Each motor has twelve coils, one round each stator tooth, so 120,000 a year. Four in series make a phase. Estimates give 0.034 N m per ampere for each turn, and I want 11 N m at no more than 10 A, with as little resistance as will fit.

Datum: tooth along x from the motor's axis, middle of the stack at z = 0, rear at minus z. With its insulation the tooth is 9 wide; wire can lie from x = 35.7 to 47.7. The stack is 70 long. Saddles at both ends rise 7 mm over it in a half round. The next tooth stands at 30° with the same coil, and a needle 2.4 wide must pass between the two to the last turn. A connection board covers z = -48.5 to -50.5, and both ends must pass through it. The winding may reach 155 °C.

11 N m at 10 A needs 11 / (10 x 0.034) = 32.4 turns. I take 35, which brings stall down to about 9.2 A. The wire is copper, 1.1 mm bare and 1.18 over the enamel, wound straight onto the tooth.

The slot narrows toward the bore, so the layers are stepped: 10, 10, 9, 6 and 1 places, at a pitch of 1.2. That fills the wedge-shaped half slot and still leaves 3.2 mm to the next coil for the needle.

The straight runs pass the stack by 2.5 mm before they turn over the saddle. The wire changes place and layer only at the front head, where it climbs 0.8 mm over each crossing. The rear head stays flat, which leaves room for the board.

Both ends leave at the rear and stand 1 mm past the board for soldering. The first steps out by 1.4 mm, so that it clears the coil's own head.

The model, in CadQuery:

```python
"""Stator coil. Enamelled wire round the tooth at +x, the middle of the stack at z = 0; both ends stand out at the rear."""

import math
import cadquery as cq

SHEET = 0.35
SHEETS = 200
STACK = SHEET * SHEETS
TOOTH_W = 8
SLOT_TO = 48.2
LINER_T = 0.5
LINER_OUT = 2
FORMER_H = 13.5
WIRE = 1.18
WIRE_PITCH, LEVELS = 1.2, (10, 10, 9, 6, 1)  # wires side by side in each layer, stepped like the slot: 35 turns, and a lane of 3.2 for the needle
HEAD_RISE = 0.8  # at the front head the wire climbs by this over each crossing
COIL_OUT = 2.5  # the straight runs pass the stack by this
COIL_JOG, COIL_JOG_R, COIL_JOG_ANGLE = 1.4, 1.5, 45  # the first end steps out past the coil's head
BOARD_T = 2


def tan(degrees):
    return math.tan(math.radians(degrees))


COIL_FIRST = (SLOT_TO - LINER_T - 0.6, TOOTH_W / 2 + LINER_T + 0.6)  # the first turn: along the tooth, and across
COIL_HALF = STACK / 2 + COIL_OUT
COIL_TIP = -(STACK / 2 + FORMER_H + BOARD_T + 1)
COIL_JOG_AT = -(STACK / 2 + LINER_OUT + 0.7)  # corner of the step nearer the stack


def coil_heads():
    """Each half turn round an end of the tooth, in winding order: the run that it leaves, the run that it enters (along the tooth, and across), and its z.

    The wire changes level and layer at the front head, and passes straight over the rear one."""
    def run(level, layer, side):
        return (COIL_FIRST[0] - level * WIRE_PITCH, side * (COIL_FIRST[1] + layer * WIRE_PITCH))

    places = [(level, layer) for layer, count in enumerate(LEVELS) for level in list(range(count))[::-1 if layer % 2 else 1]]
    heads = []
    for here, following in zip(places, places[1:]):
        crossings = here[1] + following[1] + (abs(here[0] - following[0]) > 1)
        heads += [(run(*here, -1), run(*following, 1), COIL_HALF + crossings * HEAD_RISE), (run(*following, 1), run(*following, -1), -COIL_HALF)]
    return heads[:-1]


COIL_END = (COIL_FIRST[0] + COIL_JOG, -COIL_FIRST[1])

heads = coil_heads()
first, _, top = heads[0]
lead = cq.Wire.makePolygon([
    cq.Vector(*COIL_END, COIL_TIP),
    cq.Vector(*COIL_END, COIL_JOG_AT - COIL_JOG / tan(COIL_JOG_ANGLE)),
    cq.Vector(*first, COIL_JOG_AT),
    cq.Vector(*first, top),
]).fillet(COIL_JOG_R)

edges = lead.Edges()
for (a, b, z), end in zip(heads, [head[2] for head in heads[1:]] + [COIL_TIP]):
    middle = cq.Vector((a[0] + b[0]) / 2, (a[1] + b[1]) / 2, z + math.copysign(math.dist(a, b) / 2, z))
    edges.append(cq.Edge.makeThreePointArc(cq.Vector(*a, z), middle, cq.Vector(*b, z)))
    edges.append(cq.Edge.makeLine(cq.Vector(*b, z), cq.Vector(*b, end)))
wire = cq.Wire.assembleEdges(edges)

result = cq.Workplane("XY", origin=(*COIL_END, COIL_TIP)).circle(WIRE / 2).sweep(wire)
```
